A robotic mower measures distance with cameras, so their directions must not drift apart after calibration. One part carries them all inside the sealed head. Datum: the middle of the camera mounting plane, at the height of the heat sink's bosses.

- Three camera modules at x = -36, 18.5 and 36 mm, and a lamp at -18.5, all facing forward. Lens axes are 25 mm above the datum.
- Each module has a board 16 × 28 mm with 2.2 mm holes 11 mm above and below its lens axis. Modules weigh 8 g at most.
- Two heat sink bosses, 7 mm in diameter at the top and tapped M3, at x = ±28, 12 mm behind the mounting plane.
- Room: 110 mm wide, 42 mm high, 25 mm deep.
- Vibration from the cutter; 5 °C to about 65 °C inside the head.
- 20,000 a year.

What matters is that four modules share one flat face and keep it. I saw the bar from extruded aluminium angle in 6063-T6, 40 × 20 × 3 mm, in lengths of 100 mm. The profile arrives straight and has no bend that could relax in the heat, and its two legs stiffen each other against vibration.

The upright leg is the mounting plane. It has eight holes tapped M2, at 14 and 36 mm above the datum, which puts the lens axes at 25 mm. All are drilled and tapped in one set-up, so the modules line up with each other whatever the saw cut does. The 3 mm wall gives the M2 thread over seven turns.

The lower leg lies on the heat sink's bosses, with two 3.4 mm holes at ±28 mm. At 40 mm the bar is 2 mm lower than the room allows.

The model, in FreeCAD:

```python
"""Camera bar. The solid's origin is the datum, and the cameras look toward -y.
LENS_Z, BAR_Y, BAR_Z and the screws' places count from the mower's origin, on the ground under the middle of its rear axle."""

import FreeCAD as App
import Part
from FreeCAD import Vector

WALL = 3  # thickness of both legs
LENS_Z = 305
CAMERAS, LAMP_X = [-36, 18.5, 36], -18.5
BAR_Y, BAR_Z, BAR_L, BAR_H, BAR_W = -255, 280, 100, 40, 20  # angle 40 x 20 x 3
BAR_SCREWS = [(28, BAR_Y + 12)]
CAMERA_SCREW_PITCH = 22


def both(points):
    """Each place and its twin across the middle plane."""
    return [(side * p[0], *p[1:]) for p in points for side in (1, -1)]


def camera_screws():
    """x and z of the screws that hold the cameras and the lamp."""
    return [(x, LENS_Z + side * CAMERA_SCREW_PITCH / 2) for x in (*CAMERAS, LAMP_X) for side in (1, -1)]


profile = [(0, 0), (BAR_W, 0), (BAR_W, WALL), (WALL, WALL), (WALL, BAR_H), (0, BAR_H), (0, 0)]
bar = Part.Face(Part.makePolygon([Vector(-BAR_L / 2, y, z) for y, z in profile])).extrude(Vector(BAR_L, 0, 0))
holes = [Part.makeCylinder(3.4 / 2, WALL, Vector(x, y - BAR_Y, 0)) for x, y in both(BAR_SCREWS)]
holes += [
    Part.makeCylinder(2 / 2, WALL, Vector(x, 0, z - BAR_Z), Vector(0, 1, 0))  # M2
    for x, z in camera_screws()
]
bar = bar.cut(Part.makeCompound(holes))

result = bar
Part.show(result)
```
